The upper body of a small pusher aircraft needs the left half of its tail fairing, six a year. Take the front joint's lower corner, on the centre plane, as datum. At the joint the neighbouring shell has a flat side 85 mm from the centre plane, rounding in above 175 mm up. A removable engine cover meets the lower edge, and a removable top cover begins 208 mm up. A boom socket, 64 mm in diameter, runs through the fairing with its axis 160 mm up, and ends 297 mm behind the joint. A propeller turns 40 mm behind that end. The piece is bonded to a plywood lap that reaches 27 mm behind the joint, to the pylon's plywood floor along its lower edge, and to a frame round the socket's rear end. The air passes at up to 40 m/s, and oil and petrol may reach the surface.

The fairing has to lead the air in towards the propeller without touching the boom's socket. I form it in 1.5 mm polycarbonate over a plug, which needs only a one-sided tool at six a year.

The side stays 85 mm from the centre plane for the first 110 mm or so, then curves in to 38 mm at the rear edge. That leaves about 4 mm between the shell and the socket. Nothing undercuts, so the formed sheet lifts sideways off its plug.

The upper edge is trimmed level for the top cover. Towards the rear the crown drops below that level, so there the piece closes over the boom as far as the centre plane. The trimmed edges stay 0.1 to 0.2 mm back from each seam, so that neighbours don't ride on one another. Two-pack paint of a kind that suits polycarbonate, on both faces and the trimmed edges, keeps oil and petrol off the plastic, which would craze in petrol. The strips that are glued to the lap, the floor and the frame are masked and stay bare, since glue on paint holds no better than the paint does; there the glue covers the plastic.

The part in FreeCAD (millimetres):

```python
"""Left pylon tail.

x runs forward from the aircraft's nose, y to the left and z up from the pod's axis; the brief's datum lies at (-1548, 0, 297).
"""

import math
import FreeCAD as App
import Part
from FreeCAD import Vector

SHELL = 1.5
SEAM = 0.09
POD_R, PYLON_W, NOSE_R = 180, 85, 168
NOSE_SEAM = -300
TAIL_SEAM = -1548
PYLON_END = -1845
FLOOR_Z, COVER_Z, CROWN_Z = 297, 505, 557
BODY = [  # x, radius of the pod, top, half width of the pylon
    (NOSE_SEAM, NOSE_R, NOSE_R, 60), (-350, 172, 172, 60), (-450, 177.5, 177.5, 60), (-580, POD_R, POD_R, 60), (-730, POD_R, POD_R, 60),
    (-800, POD_R, 186, 60), (-875, POD_R, 211, 60), (-940, POD_R, 260, 62), (-990, POD_R, 343, 67), (-1035, POD_R, 428, 73),
    (-1075, POD_R, 485, 78), (-1120, POD_R, 523, 82), (-1200, POD_R, 550, PYLON_W), (-1270, POD_R, CROWN_Z, PYLON_W),
    (TAIL_SEAM, POD_R, CROWN_Z, PYLON_W), (-1580, POD_R, CROWN_Z, PYLON_W), (-1660, 173, CROWN_Z, PYLON_W), (-1735, 140, 549, 75),
    (-1790, 110, 528, 59), (-1820, 90, 508, 48), (PYLON_END, 80, 497, 38)]


def between(rows, x):
    """The row at x, on smooth curves through the given rows that never overshoot them."""
    rates = [[(v - u) / (b[0] - a[0]) for u, v in zip(a, b)] for a, b in zip(rows, rows[1:])]
    slopes = [rates[0], *([2 * p * q / (p + q) if p * q > 0 else 0 for p, q in zip(a, b)] for a, b in zip(rates, rates[1:])), rates[-1]]
    k = sum((x - row[0]) * (rows[1][0] - rows[0][0]) > 0 for row in rows[1:-1])
    h = rows[k + 1][0] - rows[k][0]
    t = (x - rows[k][0]) / h
    return [(1 + 2 * t) * (1 - t) ** 2 * a + t * (1 - t) ** 2 * h * p + t * t * (3 - 2 * t) * b + t * t * (t - 1) * h * q
            for a, b, p, q in zip(rows[k], rows[k + 1], slopes[k], slopes[k + 1])][1:]


def stations(rows, start, end, count):
    """Places for the sections of a loft, evenly spaced along its outline."""
    fine = [start + (end - start) * k / 120 for k in range(121)]
    sizes, run = [between(rows, x) for x in fine], [0]
    for a, b in zip(sizes, sizes[1:]):
        run.append(run[-1] + math.hypot((end - start) / 120, max(abs(v - u) for u, v in zip(a, b))))
    return [between(list(zip(run, fine)), run[-1] * k / (count - 1))[0] for k in range(count)]


def pylon_curve(x, inset, count=24):
    """One smooth curve along the pylon's left half at x, from floor to crown: flat side and round top."""
    slopes = [b - a for a, b in zip(between(BODY, x - 0.5), between(BODY, x + 0.5))]
    _, top, w = (size - inset * math.hypot(1, slope) for size, slope in zip(between(BODY, x), slopes))
    floor, crown = FLOOR_Z + SEAM, top - w
    flat = crown - floor
    step = (flat + w * math.pi / 2) / count
    points = []
    for k in range(count + 1):
        run = k * step
        if run < flat:
            points.append(Vector(x, w, floor + run))
        else:
            angle = (run - flat) / w
            points.append(Vector(x, w * math.cos(angle), crown + w * math.sin(angle)))
    curve = Part.BSplineCurve()
    curve.interpolate(Points=points, Parameters=[float(k) for k in range(count + 1)],
                      InitialTangent=Vector(0, 0, step), FinalTangent=Vector(0, -step, 0))
    return curve


PYLON_STATIONS = stations(BODY, TAIL_SEAM - SEAM, PYLON_END, 16)


def wall_section(outer, inner):
    return Part.Wire([
        outer.toShape(),
        Part.LineSegment(outer.EndPoint, inner.EndPoint).toShape(),
        inner.toShape(),
        Part.LineSegment(inner.StartPoint, outer.StartPoint).toShape(),
    ])


def make_left_pylon_tail():
    # A piece apart from the shell ahead of the joint, which is already as long as the trimming router takes
    sections = [wall_section(pylon_curve(x, 0), pylon_curve(x, SHELL)) for x in PYLON_STATIONS]
    shell = Part.makeLoft(sections, True, False, False, 8)
    # Keep what lies below the cover and to the left of the middle seam
    bottom = FLOOR_Z - 50
    room = Part.makeBox(TAIL_SEAM - PYLON_END + 100, PYLON_W + 50, COVER_Z - 2 * SEAM - bottom,
                        Vector(PYLON_END - 50, SEAM, bottom))
    return shell.common(room)


result = make_left_pylon_tail()
Part.show(result)
```
